In a spring-applied holding brake, one plate is pressed on a friction disc by springs and drawn off it by a magnet. Design that plate.

- Magnet: ring-shaped poles of 31 to 53 mm and 72 to 84 mm diameter. Up to 1.2 mWb passes from one to the other through the plate.
- Six springs, 6 mm across, press on a 20.5 mm radius with 327 N in all.
- Friction ring on the other side: 60 to 71 mm diameter.
- Three fixed posts, 6 mm across, stand on a 39 mm radius, 120 degrees apart. They must take 3.8 N m from the plate with under 0.3 degrees of play, and let it slide 0.2 mm.
- A 31 mm toothed hub turns through the middle.
- The room is 85 mm across. Between disc and poles there are 5.0 mm, of which 0.2 mm must stay free.
- Damp air is possible; 10,000 a year.

The plate is part of the magnet's circuit, so it has to be soft steel. The narrowest path for the flux is at the inner pole's edge, 26.5 mm from the axis: 1.2 mWb over 2π × 26.5 × 4.8 mm is 1.5 T, which low-carbon DC01 still carries well.

The 4.8 mm thickness sets the air gap, so I blank the plate from 5 mm strip and grind both faces. Zinc plating keeps rust off. The outside is 84 mm, to cover the outer pole out to its rim. The 32.5 mm bore clears the hub by 0.75 mm all round and leaves steel under the springs.

Three notches, 6.15 mm wide and open at the rim, ride on the posts. Open notches come out of the blanking stroke, where closed holes would leave no metal at the rim. Their 0.15 mm of play is 0.22 degrees. Each takes 3.8/(3 × 0.039) = 32 N.

CAD program (CadQuery, mm):

```python
"""Brake armature. Three notches ride on the sleeves and take the torque."""

import cadquery as cq

BRAKE_D = 84
ARMATURE_T = 4.8
ARMATURE_BORE = 32.5
NOTCH_PLAY = 0.15
SLEEVE_R = 39
SLEEVE_ANGLES = (30, 150, 270)
SLEEVE_D = 6

armature = (
    cq.Workplane("XY")
    .circle(BRAKE_D / 2)
    .circle(ARMATURE_BORE / 2)
    .extrude(ARMATURE_T)
    .polarArray(SLEEVE_R + SLEEVE_D / 2, SLEEVE_ANGLES[0], 360, 3)
    .slot2D(SLEEVE_D + SLEEVE_D + NOTCH_PLAY, SLEEVE_D + NOTCH_PLAY)
    .cutBlind(ARMATURE_T)
)

result = armature
```
